- Carries the tail of an upright vacuum motor in its pot and keeps vibration out of the pot.
- Datum: the pot's inner floor, z 0, on the motor's axis.
- The pot has a ring on its floor, 40 mm bore and 8 mm high, open upward.
- The motor's tail is a boss 30 mm across and 8 mm long, with its end at z 2.3. Above it a flat shoulder lies at z 10.3 and reaches well past 20 mm radius.
- Load: motor and rotor, 1.23 kg; it runs at 30,000 rpm in short bursts and gets warm.
- The rubber cup on the motor's top presses it down too: its lip, a ring of 36 to 38 mm radius and 4.5 mm high, is squeezed 1 mm under the bag chamber.
- The motor is lowered in from above, without tools or glue.
- 40,000 a year.

The motor must touch only rubber, both downward and sideways. A cup does both: a 2.3 mm floor under the tail, and a wall about 5.4 mm thick between tail and ring.

The cup is 10.3 mm high, so its rim also meets the motor's shoulder. Floor and rim together give about 1,150 mm². The 12 N weight makes only 0.010 MPa, but the upper cup's lip adds far more. With rubber of about 3 MPa modulus, its 465 mm² squeezed by 1 mm in 4.5 mm give up to about 300 N. Together that is 0.27 MPa on average, or 0.56 MPa if the thin, stiffer floor takes it all on its 560 mm². Both are modest for a rubber pad that is held in by a ring, so creep stays small.

The seat's bore is 29.3 mm for the 30 mm tail. That grips it with 0.35 mm all round and stops rattle. Outside, 40 mm at the foot and 40.2 mm at the rim fit the pot's ring, so the ring keeps the cup in place while the motor is lowered. The floor has a 12 mm hole.

EPDM stands the motor's warmth and ageing. The shape is a plain turned profile without undercuts, so it is pressed in a simple two-part mould.

CAD program (CadQuery, mm):

```python
"""Lower motor cup."""

import cadquery as cq

INNER_WALL = 3.2
TURBINE_TOP = 256
POT_FLOOR = 152.5

seat = TURBINE_TOP - 98 - POT_FLOOR - INNER_WALL

result = (
    cq.Workplane("XZ")
    .polyline([(6, 0), (20, 0), (20.1, seat + 8), (14.65, seat + 8), (14.65, seat), (6, seat)])
    .close()
    .revolve(360, (0, 0, 0), (0, 1, 0))
)
```
